This is the face of a trolley's control box, tilted toward a rider with gloves on. It closes a case and carries every control.

Case, measured from its centre: 86 × 105 mm outside with 4 mm corner radius and 4 mm walls. Screw posts for 2.9 mm screws stand at ±36 and ±45.5 mm. A foam gasket lies in the rim.

Controls, each held by a nut behind:
- Emergency stop, 22 mm barrel, 34 mm head, nut 27 mm across flats
- Speed knob, 22 mm barrel, 28 mm wide, same nut
- Start button, rewind button and direction switch, 12 mm barrels, 15 mm wide, nuts 15 mm across flats
- Row length knob, 12 mm barrel, 16 mm wide, turning 270°; it needs a scale from 0 to 130 m in steps of 10

A hit of 150 N on the stop mustn't break it. Spray and sun. Quantity: 60 a year.

Six holes and a scale in a small run suit printing: PA12 powder gives the holes and the engraved marks in one step, with no tool and no separate label to peel off in spray.

The stop and the speed knob share the wider side, 40 mm apart, which leaves 9 mm between their heads for a gloved hand. The four small controls stand in a row at 22 mm pitch, 22 mm from the centre on the side nearest the rider.

The lid is 4 mm thick. A 150 N hit across the 78 mm opening gives 2.9 N m; on about 60 mm of solid width that is 18 MPa. At 2.5 mm it would be 47 MPa, about what PA12 breaks at.

Fourteen ticks round the row length knob cover 0 to 130 m over 270°. They run from 9 to 12 mm radius, so the 16 mm knob doesn't hide them, and are 0.4 mm deep. The outer edge has a 1 mm chamfer, and four 3.4 mm holes pass the screws.

Ticks alone would have to be counted, and the start and rewind buttons look the same. The cart slows for the row's end by this knob, so a misread tick can bring it there at full speed. So 0, 50, 80 and 130 are engraved outside their ticks, growing clockwise from the rider's lower left, and START and REWIND on the rider's side of their buttons. All are bold, 3 mm high and 0.4 mm deep, and lie at least 1 mm clear of the controls' heads and the lid's screws.

The part in build123d (millimetres):

```python
"""Control lid. Its origin is in the middle of its underside, and +X points up the tilted face, away from the rider."""

from build123d import *

X, Y, Z = Vector(1, 0, 0), Vector(0, 1, 0), Vector(0, 0, 1)
SIDES = (-1, 1)
CUT = Mode.SUBTRACT
CLEAR = {3: 3.4, 4: 4.5, 5: 5.5, 6: 6.6, 8: 9, 10: 11, 12: 12.5, 14: 15.5, 16: 16.5, 22: 22.5, 30: 30.5}
CASE_LID = 4
CASE_POST = 7
CONTROL_CASE = (86, 105, 82)
STOP_AT, SPEED_AT = (12, 20), (16, -20)
*BUTTONS_AT, SWITCH_AT, LENGTH_AT = [(-22, 22 * k - 33) for k in range(4)]  # start, rewind, direction and the row's length
LENGTH_TICKS, LENGTH_SWEEP, TICK_R, TICK = 14, 270, 10.5, (3, 0.8, 0.8)  # a tick for every 10 m, from 0 to 130
MARK_FONT = 4.3  # gives figures and capitals 3 high
MARKS = [  # placed from the middle of their controls, clear of the heads and the lid's screws; the row's length grows clockwise
    *((name, (x - 11, y)) for name, (x, y) in zip(("START", "REWIND"), BUTTONS_AT)),
    *((figure, (LENGTH_AT[0] + x, LENGTH_AT[1] + y)) for figure, x, y in (("0", -11, 7.5), ("50", 13, 8), ("80", 13, -8), ("130", -11, -9))),
]


def at(x=0, y=0, z=0, up=Z, side=None):
    """A place whose own z points along up, and whose own x along side."""
    up = Vector(up).normalized()
    if side is None:
        side = Y if abs(up.X) > 0.9 else X
    return Location(Plane((x, y, z), x_dir=side - up * side.dot(up), z_dir=up))


def holes(d, points, up=Z):
    with Locations(*[at(*point, up=up) for point in points]):
        Hole(d / 2)


def case_posts(size):
    return [(a * (size[0] / 2 - CASE_POST), b * (size[1] / 2 - CASE_POST)) for a in SIDES for b in SIDES]


def make_case_lid(size, openings=()):
    with BuildPart() as piece:
        with BuildSketch():
            RectangleRounded(size[0], size[1], 4)
        extrude(amount=CASE_LID)
        chamfer(piece.edges().group_by(Axis.Z)[-1], 1)
        holes(CLEAR[3], case_posts(size))
        for spot, d in openings:
            holes(d, [spot])
    return piece.part


with BuildPart() as piece:
    add(make_case_lid(CONTROL_CASE, [(STOP_AT, CLEAR[22]), (SPEED_AT, CLEAR[22]), *((spot, CLEAR[12]) for spot in (SWITCH_AT, *BUTTONS_AT, LENGTH_AT))]))
    with Locations((*LENGTH_AT, CASE_LID)):
        with PolarLocations(TICK_R, LENGTH_TICKS, -LENGTH_SWEEP / 2, LENGTH_SWEEP, endpoint=True):
            Box(*TICK, mode=CUT)
    with BuildSketch(Plane.XY.offset(CASE_LID)):  # upright to the rider, and as deep as the ticks
        for text, spot in MARKS:
            with Locations(spot):
                Text(text, MARK_FONT, font_style=FontStyle.BOLD, align=(Align.CENTER, Align.CENTER), rotation=-90)
    extrude(amount=TICK[2] / 2, both=True, mode=CUT)

result = piece.part
```
